A pipetting head moves 96 plungers together; each displaces the air for one tip. Design the plunger. It must displace 200 microlitres within a 35 mm stroke.

Zero is the underside of the driving plate at its rest position. Below it, a retainer has a pocket of 4.9 diameter and 1.65 depth, then a 3.2 hole, from which the plunger hangs with a little sideways freedom.

The plunger passes a fixed, greased O-ring of 2.9 bore and 1.5 cord. Its groove is 5.6 in diameter and lies between 28 and 29.9 below zero. The cylinder beneath has a 3.3 bore and ends at 84 below zero.

The plate moves from 35 up to 13 down. The plunger must never leave its seal or strike the cylinder's end. Force is at most 6.3 N each. Reagent vapour is present. Annual quantity: 28,800.

The groove and ring suit a 3 mm plunger: the ring's 1.5 cord is squeezed into 1.3, or 13 %. It displaces 7.07 microlitres a millimetre, so 200 take 28.3 of the 35 mm stroke.

Length follows from the two ends of travel. Raised by 35, the plunger must still reach past 29.9, so it needs more than 65. Lowered by 13, it must stay above 84, so it needs less than 71. At 69 it keeps 4 beyond the groove and 2 above the cylinder's end.

The head is 4.5 in diameter and 1.5 thick. It floats in its pocket, so the plunger follows its seal rather than the plate. A small taper at the lower end spares the O-ring at assembly.

At 28,800 a year, heading 304 wire beats turning: the head needs only 3.4 mm of wire upset, and no bar is cut away. The shank is then ground centreless, since the seal runs on it, and passivated.

The part in build123d (millimetres):

```python
"""Piston, standing on its lower end at z = 0; the brief's zero, the underside of the driving plate, is at z = 69."""

import math
from build123d import *

PISTON_D, PISTON_L, PISTON_HEAD, PISTON_HEAD_T = 3, 69, 4.5, 1.5  # 7.07 microlitres a millimetre


def spot(axis, at, u, v):
    return Vector({"x": (at, u, v), "y": (u, at, v), "z": (u, v, at)}[axis])


def outline(axis, at, corners):
    """A closed sketch square to an axis, through corners (u, v) or (u, v, radius)."""
    points = [spot(axis, at, *c[:2]) for c in corners]
    runs = []
    for k, (corner, p) in enumerate(zip(corners, points)):
        if len(corner) > 2 and corner[2]:
            a, b = (points[k - 1] - p).normalized(), (points[(k + 1) % len(points)] - p).normalized()
            half = math.radians(a.get_angle(b)) / 2
            reach = corner[2] / math.tan(half)
            runs.append((p + a * reach, p + (a + b).normalized() * corner[2] * (1 / math.sin(half) - 1), p + b * reach))
        else:
            runs.append((p,))
    edges = []
    for run, following in zip(runs, runs[1:] + runs[:1]):
        if len(run) == 3:
            edges.append(Edge.make_three_point_arc(*run))
        if (following[0] - run[-1]).length > 1e-6:
            edges.append(Edge.make_line(run[-1], following[0]))
    return Face(Wire(edges))


def turned(profile):
    """Revolves (radius, z) about Z."""
    revolve(outline("y", 0, profile), Axis.Z)


def piston_profile(stock=0.0):
    r, neck = PISTON_D / 2 + stock, PISTON_L - PISTON_HEAD_T
    return [(0, 0), (r - 0.3, 0), (r, 0.8), (r, neck), (PISTON_HEAD / 2, neck), (PISTON_HEAD / 2, PISTON_L), (0, PISTON_L)]


with BuildPart() as p:
    turned(piston_profile())

result = p.part
```
